Each running wheel of a toy tank is made of two halves, and this is the visible outer one, needed 200,000 times a year. Measured outward from the middle of the track, the inner half offers a socket of 5.96 mm bore from -1.4 to +1.4; a 2 mm steel axle runs through, and a cap on it, 3.7 across, starts at 0.35 and keeps the wheel on. The rubber track is 13.8 wide, lies 8.3 from the axle, and has guide teeth 2.4 wide and 2.6 high in its middle; the wheel turns at about 150 rpm and carries up to 9 N when a child leans on the tank.

Polystyrene suits a small moulding that is cemented to its partner. The half is a dish of 8.3 mm radius, with a 1.2 web and a 1.3 rim from 1.4 to 6.6. Its back at 1.4 forms one side of the groove and leaves the guide teeth 0.2 of room.

A 5.8 mm hub reaches back to -1.4 and plugs into the socket, with 0.08 a side for cement. That centres the two halves on each other.

The axle runs in a 2.15 bore. A well 3.95 across, sunk to 0.2, takes the cap with 0.15 of end play, so most of the cap is hidden in the hub and it has a long grip on the axle. The wall round the well is still 0.9.

Six moulded bolts round the hub are for looks. Nothing is undercut, so two mould halves do.

CAD program (CadQuery, mm):

```python
"""Wheel outer."""

from math import radians, tan
import cadquery as cq

WALL = 1.2
PIN_DRAFT = 0.6  # bosses, deep bores and shallow shells
LEAD_IN = 0.3
WHEEL_R, WHEEL_W, WHEEL_RIM = 8.3, 13.2, 1.3
GROOVE_W = 2.8  # between the wheel halves, for the guide teeth
HUB_D = 5.8
HUB_FACE_D = 7
HUB_FACE_Z = 3.7
BOLTS, BOLT_D, BOLT_CIRCLE_R, BOLT_H = 6, 1, 2.65, 0.7
CAP_H = 6.2
CAP_TOP = 6.55
END_PLAY = 0.15
CAP_WELL_D = 3.95
AXLE_HOLE_D = 2.15
CAP_Z = CAP_TOP - CAP_H


def slope(angle):
    return tan(radians(angle))


def turned(points):
    """Revolves an (r, z) outline about the Z axis."""
    return cq.Workplane("XZ").polyline(points).close().revolve(360, (0, 0), (0, 1))


def post(d, tip, root, draft=PIN_DRAFT):
    """A round boss or core pin, d across at its tip."""
    return turned([(0, root), (d / 2 + abs(tip - root) * slope(draft), root), (d / 2, tip), (0, tip)])


def bore(d, mouth, end, lead=LEAD_IN):
    """A hole, d across at its end, with a lead-in at its mouth."""
    return turned([(0, mouth), (d / 2 + lead, mouth), (d / 2, mouth + lead), (d / 2, end), (0, end)])


def wheel_dish(r):
    """Rim and web of the outer wheel half."""
    back, face, web = GROOVE_W / 2, WHEEL_W / 2, GROOVE_W / 2 + WALL
    return turned([
        (0, back), (r - LEAD_IN, back), (r, back + LEAD_IN), (r - 0.05, face - 0.5),
        (r - 0.3, face - 0.25), (r - 0.7, face - 0.25), (r - 0.8, face), (r - WHEEL_RIM, face),
        (r - WHEEL_RIM - 0.15, web + 0.5), (r - WHEEL_RIM - 1.2, web + 0.5), (r - WHEEL_RIM - 1.4, web), (0, web),
    ])


def hub_face():
    face = turned([
        (0, GROOVE_W / 2), (HUB_FACE_D / 2, GROOVE_W / 2), (HUB_FACE_D / 2, HUB_FACE_Z - 0.2),
        (HUB_FACE_D / 2 - 0.2, HUB_FACE_Z), (0, HUB_FACE_Z),
    ])
    bolt = post(BOLT_D, HUB_FACE_Z + BOLT_H, HUB_FACE_Z - 0.1, draft=5).val()
    bolts = (
        cq.Workplane("XY")
        .polarArray(BOLT_CIRCLE_R, 0, 360, BOLTS)
        .eachpoint(lambda loc: bolt.moved(loc))
    )
    return face.union(bolts)


hub = turned([
    (0, GROOVE_W / 2), (HUB_D / 2, GROOVE_W / 2), (HUB_D / 2, LEAD_IN - GROOVE_W / 2),
    (HUB_D / 2 - LEAD_IN, -GROOVE_W / 2), (0, -GROOVE_W / 2),
])

wheel = (
    wheel_dish(WHEEL_R)
    .union(hub_face())
    .union(hub)
    .cut(bore(AXLE_HOLE_D, -GROOVE_W / 2, WHEEL_W))
    .cut(post(CAP_WELL_D, CAP_Z - END_PLAY, HUB_FACE_Z))
)

result = wheel
```
